- Holds the bush in which a guide post of a lifting deck slides, 45 mm up and down.
- Datum: the post's axis. A 10 mm side plate has its inner face 20 mm away, with M8 threads 26 each side along it, in two rows 18 apart.
- Bush: flanged, 25 bore, 32 outside with a press fit, 25 long overall; flange 39 x 3.5, on top.
- Post: 24.6 mm. At the top of the stroke a rubber ring of 25 x 34 on its foot comes up against the block and stops the deck; the post is cut to suit.
- A moving web ends 40 from the axis, on one side along the plate.
- In a bump the post pushes with 2.63 kN along the plate.
- 800 a year.

The plate fixes the post's distance, so I make the block 40 thick with the bore in its middle. That leaves 4 mm of steel beside the 32 mm seat, and the back lies flat on the plate. At 70 long it ends 35 from the axis, 5 short of the web.

Four M8 screws run right through from inside. The push acts 20 mm off the plate: 53 N m, which two pairs 52 apart hold with about 500 N a screw.

The seat is 23 deep for 21.5 of bush, so the flange seats first. Below it the bore is 27, clear of the post, yet narrow enough that the rubber ring lands on a face all round. A height of 36 holds the seat and both rows of screws.

Bright S235 flat bar already has good faces, so the part is cut off, faced, bored and drilled, then zinc plated.

The part in CadQuery (millimetres):

```python
"""Guide block."""

import cadquery as cq

CLEAR = {3: 3.4, 4: 4.5, 5: 5.5, 6: 6.6, 8: 9, 10: 11, 12: 13.5}  # ISO 273 medium
TUB_X = 410
PLATE = 10
INNER_X = TUB_X - PLATE
POST_X = 380
BUSH_D = 32
GUIDE_SIZE, GUIDE_SCREWS, GUIDE_BORE, BUSH_SEAT_L = (40, 70, 36), (52, 18), 27, 23
SIDES = (1, -1)


def grid(across, up):
    return [(x * across / 2, y * up / 2) for x in SIDES for y in SIDES]


back = INNER_X - POST_X
block = (
    cq.Workplane("XY")
    .box(*GUIDE_SIZE)
    .translate((back - GUIDE_SIZE[0] / 2, 0, 0))
    .copyWorkplane(cq.Workplane("XY", origin=(0, 0, GUIDE_SIZE[2] / 2)))
    .pushPoints([(0, 0)])
    .cboreHole(GUIDE_BORE, BUSH_D, BUSH_SEAT_L)
)
block = block.faces("<Z or >Z").edges("%CIRCLE").chamfer(0.5)
block = (
    block.copyWorkplane(cq.Workplane("YZ", origin=(back, 0, 0)))
    .pushPoints(grid(*GUIDE_SCREWS))
    .hole(CLEAR[8])
)

result = block
```
